- Closes the front of a patio roof's gutter, and leads overflow to the ground.
- Datum: the gutter's front face and underside; gutter and fascia are both 5,060 mm long.
- The gutter's top rim is at 82 mm, 4.2 mm thick, and runs 14 mm back from the face. It has eleven 3.5 mm pilot holes, 8 mm behind the face and 496 mm apart.
- Ten 14 mm overflow holes at 66 mm height lie midway between the pilots. They deliver up to 0.32 l/s.
- That water must fall in front of the posts, whose front is 18 mm behind the face.
- Sheet stops above the gutter's rear wall reach up to 132 mm and should be hidden from straight ahead.
- End plates need three points for 4.2 mm screws in each end, at (out, up) 4.5, 4.5; 4.5, 130.5; and 56.5, 79.5 mm.
- Outdoors; two fitters handle it.
- 2,000 a year.

A constant section 5 m long calls for an extrusion, in 6063-T6. It is wet painted, as our powder oven is too short.

The outside is a round nose of 61 mm radius with a 13 mm flat band, 135 mm high, so it hides the stops. A web at 82 mm lies on the gutter's rim and hooks 8 mm down behind it. The fascia hangs there by itself while the eleven screws go in.

Below the web the gutter's own face closes the back. The section can therefore stay open, which spares a hollow die, and the 2 mm wall is even. Short lips turn in at top and bottom, and the lower one rests against the gutter.

Overflow lands inside the nose and leaves by ten 14 mm holes in the underside. Their centres are 19 mm in front of the gutter's face, clear of the lower screw port and well in front of the posts. The three screw ports have 2 mm mouths, so the die needs no closed holes for them.

The model, in CadQuery:

```python
"""Fascia. x runs outward and y up from the gutter's underside; the gutter's front face is at x = 128."""

import math

import cadquery as cq

BAYS = 5
PITCH = 1000
RAFTER_W = 60
WIDTH = BAYS * PITCH + RAFTER_W
TROUGH_FRONT = 128
TROUGH_H = 82
RIM = 14
FASCIA_R, FASCIA_H, FASCIA_T, FASCIA_LIP = 61, 135, 2, 11
HOOK, HOOK_PLAY = 8, 0.3  # the fascia hangs behind the gutter's rim
OVERFLOW_D = 14
SPILL_ANGLE = 18
PORT_MOUTH, PORT_BOSS, PORT_IN = 2, 3.8, 4.5  # screw ports
PILOT = 3.5  # DIN 7975 core hole for ST4.2 in aluminium over 3.5 mm thick
CLEAR = 5
FASCIA_SCREW_X, FASCIA_SCREW_AT = [i * (WIDTH - 100) / 10 for i in range(-5, 6)], TROUGH_FRONT - 8
OVERFLOW_X = [(a + b) / 2 for a, b in zip(FASCIA_SCREW_X, FASCIA_SCREW_X[1:])]
FASCIA_PORTS = [(TROUGH_FRONT + PORT_IN, PORT_IN, 45), (TROUGH_FRONT + PORT_IN, FASCIA_H - PORT_IN, -45),
                (TROUGH_FRONT + FASCIA_R - PORT_IN, TROUGH_H - 2.5, 225)]


def profile():
    """The workplane at one end of the fascia."""
    return cq.Workplane("XY", origin=(0, 0, -WIDTH / 2))


def bar(x0, x1, y0, y1):
    """A full-length bar between its edges."""
    return profile().center((x0 + x1) / 2, (y0 + y1) / 2).rect(abs(x1 - x0), abs(y1 - y0)).extrude(WIDTH)


def screw_ports(body, ports):
    for x, y, way in ports:
        mouth = bar(0, PORT_BOSS + 0.5, -PORT_MOUTH / 2, PORT_MOUTH / 2)
        mouth = mouth.rotate((0, 0, 0), (0, 0, 1), way).translate((x, y, 0))
        body = (
            body.union(profile().center(x, y).circle(PORT_BOSS).extrude(WIDTH))
            .cut(profile().center(x, y).circle(PILOT / 2).extrude(WIDTH))
            .cut(mouth)
        )
    return body


def drills(at, along, xs, d, depth):
    """A row of drills along the fascia, from where they enter, in their direction."""
    plane = cq.Plane(origin=at, xDir=(0, 0, 1), normal=along)
    return cq.Workplane(plane).pushPoints([(x, 0) for x in xs]).circle(d / 2).extrude(depth)


def fascia_body():
    """Two quarter circles with a flat band between them, in front of the gutter's face, with web, hook, lips and screw ports."""
    hook = TROUGH_FRONT - RIM - HOOK_PLAY
    body = (
        profile()
        .center(TROUGH_FRONT, FASCIA_H / 2)
        .slot2D(FASCIA_H, 2 * FASCIA_R, 90)
        .slot2D(FASCIA_H - 2 * FASCIA_T, 2 * (FASCIA_R - FASCIA_T), 90)
        .extrude(WIDTH)
        .intersect(bar(TROUGH_FRONT, TROUGH_FRONT + 2 * FASCIA_R, -1, FASCIA_H + 1))
        .union(bar(hook, TROUGH_FRONT + FASCIA_R - 1, TROUGH_H, TROUGH_H + FASCIA_T))
        .union(bar(hook - FASCIA_T, hook, TROUGH_H - HOOK, TROUGH_H + FASCIA_T))
        .union(bar(TROUGH_FRONT, TROUGH_FRONT + FASCIA_T, FASCIA_H - FASCIA_LIP, FASCIA_H - 1))
        .union(bar(TROUGH_FRONT, TROUGH_FRONT + FASCIA_T, 1, FASCIA_LIP))
    )
    corner = (TROUGH_FRONT + FASCIA_R - FASCIA_T, TROUGH_H + FASCIA_T, 0)
    body = body.edges("|Z").edges(cq.selectors.NearestToPointSelector(corner)).fillet(1)
    return screw_ports(body, FASCIA_PORTS)


FASCIA_HOLES = drills((FASCIA_SCREW_AT, TROUGH_H + FASCIA_T, 0), (0, -1, 0), FASCIA_SCREW_X, CLEAR, FASCIA_T + 2)
# square to the lower quarter circle
SPILL = cq.Vector(-math.sin(math.radians(SPILL_ANGLE)), math.cos(math.radians(SPILL_ANGLE)), 0)
SPILL_HOLES = drills(cq.Vector(TROUGH_FRONT, FASCIA_R, 0) - SPILL * FASCIA_R, SPILL, OVERFLOW_X, OVERFLOW_D, FASCIA_T + 6)

result = fascia_body().cut(FASCIA_HOLES).cut(SPILL_HOLES)
```
